Machines along the line locate each pallet on 12 mm pins that enter from below. Each pallet has four guide holes for them, and there are eight pallets to a line, so we need 384 guides a year. The same part also has to hold the pallet's plastic edge pieces to its plate.

Heights are from the pallet's underside. The edge piece is acetal and reaches from 0 to 20 mm. It has a 20.25 mm hole up to 13 mm and a 17.25 mm hole above that. On it lies an aluminium plate, 8 mm thick, with a reamed 16 mm hole. The bore must be 12 H7. Nothing may stand above the plate at 28 mm.

Pins enter every few minutes over two shifts, sometimes slightly off centre. The pallet weighs up to 32 kg.

The bore must keep its size under steel pins for years, so I choose bearing steel. The bushing is turned with grinding stock, hardened, and then ground in the bore and on its seat, which keeps the two concentric. Pressing closes the bore by up to 0.02 mm where the plate grips it, and H7 is only 0.018 mm wide, so no size ground beforehand is sure to suit the whole length. The bore is therefore ground to 11.99 mm, honed right through to 12 H7 once the bushing is in the plate, and then gauged.

The seat is 16.04 mm for the reamed 16 mm hole and is pressed in from below through the whole plate. With a 12 mm bore the wall is 2 mm. The seat never touches the acetal, so only the metal plate decides the position.

A collar, 20 mm across and 4 mm thick, sits from 9 to 13 mm and clamps the edge piece's step against the plate. That holds the plastic at this point without a screw. The collar stays 9 mm above the pallet's underside, clear of the belts.

A 0.8 mm chamfer at the lower mouth catches a pin that arrives off centre. A 0.6 mm chamfer at the upper end starts the press fit. A 0.5 mm radius under the collar avoids a sharp corner in hard steel. The top finishes flush with the plate.

The model, in FreeCAD:

```python
"""Bushing."""

import FreeCAD as App
import Part
from FreeCAD import Vector

MODULE_HIGH = 20
PLATE_THICK = 8
BUSH_HEAD, BUSH_SEAT, BUSH_PRESS, BUSH_BORE, BUSH_Z = 20, 16, 0.04, 12, (9, 13)


def turned(profile):
    """The solid of revolution about Z of (radius, z) corners."""
    points = [Vector(radius, 0, z) for radius, z in profile]
    face = Part.Face(Part.makePolygon(points + points[:1]))
    return face.revolve(Vector(0, 0, 0), Vector(0, 0, 1), 360)


BUSH_TOP, BUSH_ROOT = MODULE_HIGH + PLATE_THICK, 0.5

seat, bore = (BUSH_SEAT + BUSH_PRESS) / 2, BUSH_BORE / 2

bush = turned([
    (bore, BUSH_Z[0] + 0.8),
    (bore + 0.8, BUSH_Z[0]),
    (BUSH_HEAD / 2, BUSH_Z[0]),
    (BUSH_HEAD / 2, BUSH_Z[1]),
    (seat, BUSH_Z[1]),
    (seat, BUSH_TOP - 0.6),
    (seat - 0.6, BUSH_TOP),
    (bore, BUSH_TOP),
])

root = [
    e for e in bush.Edges
    if isinstance(e.Curve, Part.Circle)
    and abs(e.Curve.Radius - seat) < 1e-4
    and abs(e.Curve.Center.z - BUSH_Z[1]) < 1e-4
]
result = bush.makeFillet(BUSH_ROOT, root)
Part.show(result)
```
